This plate is both the frame and the circuit carrier of a small line following car that beginners solder. x runs forward from the wheel axle, y from the centreline.

- Two drive units press against its underside, 11.25 mm above the axle. Steel legs 10 mm wide pass the plate at x 20.5: outer ones at y 26.2 to 27.0, inner ones at y 5.7 to 7.4.
- Wheels of 41 mm diameter turn outside y 33.5.
- An M5 skid screw stands at x 64.7, y 0. Light sensors hang at x 61.9, y ±9.7.
- A battery box, 31.4 long and 57.5 across, sits on top at x -5.8. Its two leads, 1.2 mm thick, come down at its right rear corner.
- Leaded parts with 66 legs of 0.6 mm are soldered by hand from below. The two indicator lamps should show at the sides.
- Car weight 150 g. Room 120 x 90 mm.
- 100,000 a year.

The plate has to carry 150 g and a hand-soldered circuit, so an ordinary 1.6 mm FR4 board, drilled and routed, does both jobs.

The wheels set the outline. Between them the waist is 57 mm wide, 5 mm clear of each wheel. Behind them a bar 9 mm long goes out to 72 mm, because the 3 mm hole for the battery leads, 27.5 mm from the centreline, would break through the waist's edge. In front, wings flare to the same width and carry the indicator lamps at y ±31.5. One arc closes the nose.

The legs are 10 mm wide, so the notches and slots are 11 mm long. The outer legs get open notches. The inner ones get slots 2 mm wide for 1.7 mm of leg and boss. Notches and slots have corners of 0.5 mm radius for the router.

Lead holes are 0.8 to 1.0 mm for 0.6 mm legs, which a beginner can fill easily. The skid hole is 5.3 mm.

The model, in build123d:

```python
"""Chassis board.

x runs forward from the board's rear edge, so the wheel axle is at x = 31; the board's underside is at z = 0.
"""

from build123d import *

RIGHT, LEFT = -1, 1
SIDES = (RIGHT, LEFT)
WHEEL_D = 40
BOX_H = 22.5
BOX_W = 18.8
MOUNT_X = 20.5
AXLE_X, AXLE_Z, MOTOR_Y = 31, WHEEL_D / 2, 16.8
BOARD_L, BOARD_W, BOARD_T = 105, 72, 1.6
WAIST_W, BAR_L, FLARE_X, WING_X, FLARE_R, CORNER_R, ROUTER_R = 57, 9, 80, 89.5, 10, 1, 0.5
BOARD_Z = AXLE_Z + BOX_H / 2
BOARD_TOP = BOARD_Z + BOARD_T
NOTCH_L, SLOT_W, SLOT_PLAY = 11, 2, 0.2
SKID_X, SKID_HOLE = 95.7, 5.3
LEAD_HOLE = (4.5, -27.5, 3)
PLAIN_HOLES = [(SKID_X, 0, SKID_HOLE), LEAD_HOLE, (94.4, -27, 2.5), (3, 11, 2.5)]
BRACKET_X = AXLE_X + MOUNT_X
GRID = 2.54
LEADS = {
    "resistor": (0.8, [(-1.5 * GRID, 0), (1.5 * GRID, 0)]),
    "socket": (0.8, [(s * k * GRID, s * 1.5 * GRID) for s in (1, -1) for k in (1.5, 0.5, -0.5, -1.5)]),
    "transistor": (0.8, [(-GRID, 0), (0, 0), (GRID, 0)]),
    "led": (0.9, [(-GRID / 2, 0), (GRID / 2, 0)]),
    "capacitor": (0.8, [(-1, 0), (1, 0)]),
    "photoresistor": (0.8, [(-1.7, 0), (1.7, 0)]),
    "trimmer": (1.0, [(-2.5, 2.5), (0, -2.5), (2.5, 2.5)]),
    "switch": (0.9, [(x, y) for y in (2.5, -2.5) for x in (-2, 0, 2)]),
}


def pair(right, left, kind, x, y, turn_right, turn_left):
    return {right: (kind, x, -y, turn_right), left: (kind, x, y, turn_left)}


PARTS = {
    "U1": ("socket", 66.6, 0, 0),
    "SW1": ("switch", 4.7, 0, -90),
    "D3": ("led", 86.6, 0, 0),
    "R10": ("resistor", 74.3, 0, 90),
    "R9": ("resistor", 77.4, 0, 90),
    "R15": ("resistor", 80.5, 0, 90),
    **pair("Q1", "Q2", "transistor", 77, 7.4, 180, 0),
    **pair("RV1", "RV2", "trimmer", 5.5, 21, 0, 180),
    **pair("R3", "R4", "resistor", 83.6, 10.3, -90, 90),
    **pair("R7", "R8", "resistor", 87.4, 10.3, -90, 90),
    **pair("R11", "R12", "resistor", 87.7, 20.1, -90, 90),
    **pair("R5", "R6", "resistor", 91, 20.1, -90, 90),
    **pair("D1", "D2", "led", 90.3, 31.5, 90, -90),
    **pair("C1", "C2", "capacitor", 97.6, 16.2, 0, 0),
    **pair("D4", "D5", "led", 99.7, 9.7, 180, 180),
    **pair("R13", "R14", "photoresistor", 92.9, 9.7, -90, 90),
}


def on_board(ref, below=False):
    """Where a part stands: on the board's top, or upside down on its underside."""
    _, x, y, turn = PARTS[ref]
    return Pos(x, y, BOARD_Z if below else BOARD_TOP) * Rot(0, 0, turn) * Rot(180 * below, 0, 0)


def leads(ref):
    return [(on_board(ref) * Pos(*p)).position - (0, 0, BOARD_TOP) for p in LEADS[PARTS[ref][0]][1]]


def both(x, y, z=0):
    return [(x, side * y, z) for side in SIDES]


def board_outline():
    with BuildSketch() as outline:
        with BuildLine():
            Polyline((0, 0), (0, BOARD_W / 2), (BAR_L, BOARD_W / 2), (BAR_L, WAIST_W / 2), (FLARE_X, WAIST_W / 2))
            RadiusArc((FLARE_X, WAIST_W / 2), (WING_X, BOARD_W / 2), -FLARE_R)
            mirror(about=Plane.XZ)
            ThreePointArc((WING_X, BOARD_W / 2), (BOARD_L, 0), (WING_X, -BOARD_W / 2))
        make_face()
        fillet([v for v in outline.vertices() if v.X <= BAR_L and abs(v.Y) > 1], CORNER_R)
        with Locations(*both(BRACKET_X, WAIST_W / 2)):  # notches for the outer brackets
            RectangleRounded(NOTCH_L, WAIST_W - 2 * (MOTOR_Y + BOX_W / 2 - SLOT_PLAY), ROUTER_R, mode=Mode.SUBTRACT)
        with Locations(*both(BRACKET_X, MOTOR_Y - BOX_W / 2 + SLOT_PLAY - SLOT_W / 2)):  # slots for the inner ones
            RectangleRounded(NOTCH_L, SLOT_W, ROUTER_R, mode=Mode.SUBTRACT)
    return outline.sketch


with BuildPart() as board:
    extrude(board_outline(), BOARD_T, dir=(0, 0, 1))
    for x, y, d in PLAIN_HOLES:
        with Locations((x, y)):
            Hole(d / 2)
    for kind, (drill, _) in LEADS.items():
        with Locations(*[p for ref in PARTS if PARTS[ref][0] == kind for p in leads(ref)]):
            Hole(drill / 2)

result = board.part
```
